The rear of a glass lifter's frame is a welded neck that holds the upright housing of the steering pin, and this part closes it from below. Two side plates, 15 mm thick and 130 mm apart over their outer faces, end in level lower edges that run from 240 mm ahead of the steering axis to 215 mm behind it. The housing, 98 mm in diameter, passes through on that axis, and a 16 mm steering stop pin must be held 64 mm ahead of it on the centre line. A steered crown turns 30 mm below the side plates' edges. Scrubbing wheels put up to 22 kN on this part in its own plane. It lives outdoors; 60 are needed a year.

The load lies in the plane of the part and everything that meets it is flat or round, so it's a plain laser-cut plate of S355, welded in. It's 130 x 455 mm, which puts its long edges flush under both side plates, where they can be welded from outside. The weakest section is beside the housing: a hole of 98.2 mm leaves 15.9 mm on each side. At 15 mm thick that's 2 × 15.9 × 15 = 477 mm², and 22 kN gives 46 MPa. The same thickness leaves 15 mm of air above the turning crown. The stop pin gets a hole of 16.2 mm, so both round parts drop in with 0.2 mm of play and the plate itself sets their spacing in the weld jig. The outer corners have a 4 mm radius.

The model, in build123d:

```python
"""Neck bottom."""

import math
from build123d import *

def tan(a):
    return math.tan(math.radians(a))


WHEELBASE = 1580
FRAME_HALF = 50
NECK_END = 1795
NECK_T = 15
KING_HOUSING_D = 98
STEER_STOP = 64
STOP_D = 16


def outline(*corners):
    """A face through its corners: (x, y) is sharp, (x, y, r) rounded, (x, y, -c) chamfered, (x, y, r, "eye") an arc of radius r about (x, y)."""
    if sum(a[0] * b[1] - a[1] * b[0] for a, b in zip(corners, corners[1:] + corners[:1])) < 0:
        corners = corners[::-1]
    runs = []
    for a, b in zip(corners, corners[1:] + corners[:1]):
        ra, rb = (c[2] if len(c) == 4 else 0 for c in (a, b))
        way = Vector(b[:2]) - Vector(a[:2])
        lean, way = (ra - rb) / way.length, way.normalized()
        out = Vector(way.Y, -way.X) * math.sqrt(1 - lean**2) + way * lean
        runs.append([Vector(a[:2]) + out * ra, Vector(b[:2]) + out * rb, Vector(-out.Y, out.X)])
    turns = []
    for k, c in enumerate(corners):
        before, after = runs[k - 1], runs[k]
        if len(c) == 3:
            back = -c[2] if c[2] < 0 else c[2] * tan(before[2].get_angle(after[2]) / 2)
            before[1], after[0] = before[1] - before[2] * back, after[0] + after[2] * back
        turns.append(None if len(c) == 2 else Edge.make_line(before[1], after[0]) if c[2] < 0 else Edge.make_tangent_arc(before[1], before[2], after[0]))
    edges = [e for turn, (a, b, _) in zip(turns, runs) for e in (turn, Edge.make_line(a, b) if (b - a).length > 1e-5 else None) if e is not None]
    return Face(Wire(edges))


def rectangle(x0, x1, y0, y1, r=0):
    return tuple((x, y, r) if r else (x, y) for x, y in ((x0, y0), (x1, y0), (x1, y1), (x0, y1)))


def plate(t, corners, holes=(), windows=()):
    """A flat piece on z = 0, with round holes (x, y, d) and windows."""
    with BuildPart() as piece:
        with BuildSketch():
            add(outline(*corners))
            for x, y, d in holes:
                with Locations((x, y)):
                    Circle(d / 2, mode=Mode.SUBTRACT)
            for window in windows:
                add(outline(*window), mode=Mode.SUBTRACT)
        extrude(amount=t)
    return piece.part


FRAME_OUTER = FRAME_HALF + NECK_T
holes = [(0, -STEER_STOP, STOP_D + 0.2)]

result = plate(NECK_T, rectangle(-FRAME_OUTER, FRAME_OUTER, 1340 - WHEELBASE, NECK_END - WHEELBASE, 4), [(0, 0, KING_HOUSING_D + 0.2), *holes])
```
